- Job: presses on a pipe of 120 to 230 mm from one side; a second jaw faces it. Together they carry a 21.5 kg welding head.
- Arm: a flat seat 44 mm high and 24.9 wide. From its centre, M6 screws come through 14 mm above and below. Dowels of 4 mm stand 16 up and 8 to one side, and 16 down and 8 to the other; they stick out 7 mm. Above the seat the arm leans toward the pipe: its nose, 51 mm above the seat's centre, stands 25 mm in front of the seat.
- The linkage expects the pipe's axis on the seat's normal, 10 mm plus 1.108 times the pipe's radius away.
- A housing stands 18.5 mm from the arm's middle plane on one side. The other side is free, and the two arms see this mirrored.
- Load: 2 kN.
- Pipe may be stainless, and must not pick up rust. Polished pipe needs soft liners at times.
- Number needed: 200 a year.

An axis distance that grows by 1.108 times the radius means a vee with a half angle of 64.5°, since 1/sin 64.5° = 1.108. So the jaw is a vee of 129° with its point 10 mm in front of the seat. I mill it from 304, which leaves no rust on stainless pipe.

It is 85 mm long to steady the head. The housing allows little on one side, so the arm sits 27 mm off the jaw's middle. I put threads and dowel holes at both ends, and one piece then serves both arms.

The legs are 11 mm thick. The root is rounded at 35, well under the smallest pipe's 60, which leaves 13.8 mm of metal between the screws. A 5 mm hole in each leg takes a liner.

The lower leg is 70 long and the upper 50, which keeps it under the arm's nose. The largest pipe touches 55 from the point, so it bears on the upper leg's rounded end.

The part in build123d (millimetres):

```python
"""Jaw. One piece serves both sides: it has a pair of threads for the arm at each end.

The origin is the vee's point before rounding, 10 in front of the seat and midway along the jaw: x toward the arm, y up, z along the pipe.
"""

from math import cos, radians, sin
from build123d import *

XN = (-1, 0, 0)
SIDES = (1, -1)  # upper, lower leg


def around(half):
    return (-half, half)


PITCH = {2.5: 0.45, 3: 0.5, 4: 0.7, 5: 0.8, 6: 1, 8: 1.25, 10: 1.5, 12: 1.75}
LEAD = 0.4  # lead-in of seats and shafts
BACK_Z = -42
PLATE_T = 6
CLAMP_GAP = 25
CLAMP_Z = BACK_Z - PLATE_T - CLAMP_GAP / 2
JAW_Z, JAW_L, JAW_VEE, JAW_LEGS, JAW_T, JAW_SEAT = -45, 85, 129, (50, 70), 11, (10, 22)
JAW_SCREW_Y, JAW_DOWELS, INSERT_HOLES = 14, [(16, 8), (-16, -8)], (36, 36)


def toward(point, way):
    """Where a screw's head bears when it goes in along way."""
    return Plane(point, z_dir=-Vector(way)).location


def holes(points, way, d, depth):
    with Locations(*(toward(p, way) for p in points)):
        Cylinder(d / 2, depth, align=(Align.CENTER, Align.CENTER, Align.MAX), mode=Mode.SUBTRACT)


def chamfered(points, way, d, mouth):
    with Locations(*(toward(p, way) for p in points)):
        Cone(d / 2, mouth / 2, (mouth - d) / 2, align=(Align.CENTER, Align.CENTER, Align.MAX), mode=Mode.SUBTRACT)


def seats(points, way, d, depth):
    """Reamed or bored holes with a lead-in."""
    holes(points, way, d, depth)
    chamfered(points, way, d, d + 2 * LEAD)


def tapped(points, way, m, depth):
    """Blind threads, with the tap drill's hole beyond them."""
    holes(points, way, m, depth)
    holes(points, way, m - PITCH[m], depth + round(3 * PITCH[m] * 2) / 2)


def outline(corners):
    """A sketch through corners (x, y) or (x, y, radius)."""
    with BuildSketch() as sketch:
        with BuildLine():
            Polyline(*(c[:2] for c in corners), close=True)
        make_face()
        for corner in corners:
            if len(corner) > 2:
                fillet(sketch.vertices().sort_by_distance((*corner[:2], 0))[0], corner[2])
    return sketch.sketch


def prism(corners, span, plane=Plane.XY, mode=Mode.ADD):
    """The outline on the plane, extruded over span along its normal."""
    extrude(plane.offset(span[0]) * outline(corners), amount=span[1] - span[0], dir=plane.z_dir, mode=mode)


def on_vee(along, side, out=0):
    """A place on the jaw's upper (1) or lower (-1) face, or out behind it."""
    a = radians(JAW_VEE / 2)
    return (-along * cos(a) + out * sin(a), side * (along * sin(a) + out * cos(a)))


(upper, lower), (seat, half), arm_z = JAW_LEGS, JAW_SEAT, JAW_L / 2 - (JAW_Z - CLAMP_Z)
with BuildPart() as jaw:
    prism([(0, 0, 35), (*on_vee(upper, 1), 4), (*on_vee(upper, 1, JAW_T), 5), (seat, half, 10), (seat, -half, 10), (*on_vee(lower, -1, JAW_T), 5), (*on_vee(lower, -1), 4)], around(JAW_L / 2))
    tapped([(seat, y, z) for y in around(JAW_SCREW_Y) for z in around(arm_z)], XN, 6, 10.5)
    seats([(seat, y, middle + z) for y, z in JAW_DOWELS for middle in around(arm_z)], XN, 4.02, 9)
    for side, along in zip(SIDES, INSERT_HOLES):  # for liners that spare a polished pipe
        holes([(*on_vee(along, side), 0)], (*on_vee(0, side, 1), 0), 5, 20)

result = jaw.part
```
